- 150 a year, for the outer side of a small robot's wheels.
- It passes the pull of one central screw to the wheel, about 200 N, and centres the screw.
- Datum: the wheel's outer face; depths run inward.
- Wheel: recess 10 mm across and 1.5 mm deep, then a bore of 8 mm, which narrows to two flats at 5 mm depth.
- The wheel's hub ends at 5.5 mm depth. The motor shaft ends at 6 mm and is tapped M2 for 6.5 mm.
- Screw: M2 x 8 with a captive washer 5 mm across and 0.3 mm thick; head 3.8 mm across, 2 mm high.
- Visitors brush against the wheels, so nothing may stand out of the face.

The pull has to reach the wheel and nothing else. A flange 9.7 mm across and 1.5 mm thick fills the recess flush and presses on its floor: 200 N over the ring between 8 and 9.7 mm is 8.5 MPa, which acetal takes easily.

Behind it, a 7.9 mm shank centres the cap in the bore. It stops at 4.5 mm, short of both the wheel's flats and the hub, so the flange always seats first.

The screw sits in a counterbore 5.2 mm across and 3 mm deep. Washer and head together are 2.3 mm high, so they stay 0.7 mm below the face. That leaves a 1.5 mm web under the washer and 4.7 mm of thread in the shaft.

Every surface is round about one axis, so the whole cap is turned from bar with no milling.

The model, in build123d:

```python
"""Hub cap."""

from build123d import *

RECESS_D, RECESS = 10, 1.5
WHEEL_BORE = 8
HUB_PLAY = 0.1
CAP_PLAY = 0.3
CAP_D = RECESS_D - CAP_PLAY
SHANK_D = WHEEL_BORE - HUB_PLAY
BREAK = 0.3
CAP_L, CAP_BORE, CAP_BORE_L, CAP_HOLE = 4.5, 5.2, 3, 2.4
UP = (Align.CENTER, Align.CENTER, Align.MIN)


def flanged(flange_d, flange_l, length):
    """Flange and shank of the cap, with their edges broken."""
    with BuildPart() as blank:
        Cylinder(flange_d / 2, flange_l, align=UP)
        Cylinder(SHANK_D / 2, length, align=UP)
        rims = blank.edges().filter_by(GeomType.CIRCLE).group_by(Axis.Z)
        chamfer(rims[0] + rims[-1], BREAK)
    return blank.part


with BuildPart() as cap:
    add(flanged(CAP_D, RECESS, CAP_L))
    with Locations(Rotation(180, 0, 0)):
        CounterBoreHole(CAP_HOLE / 2, CAP_BORE / 2, CAP_BORE_L)

result = cap.part
```
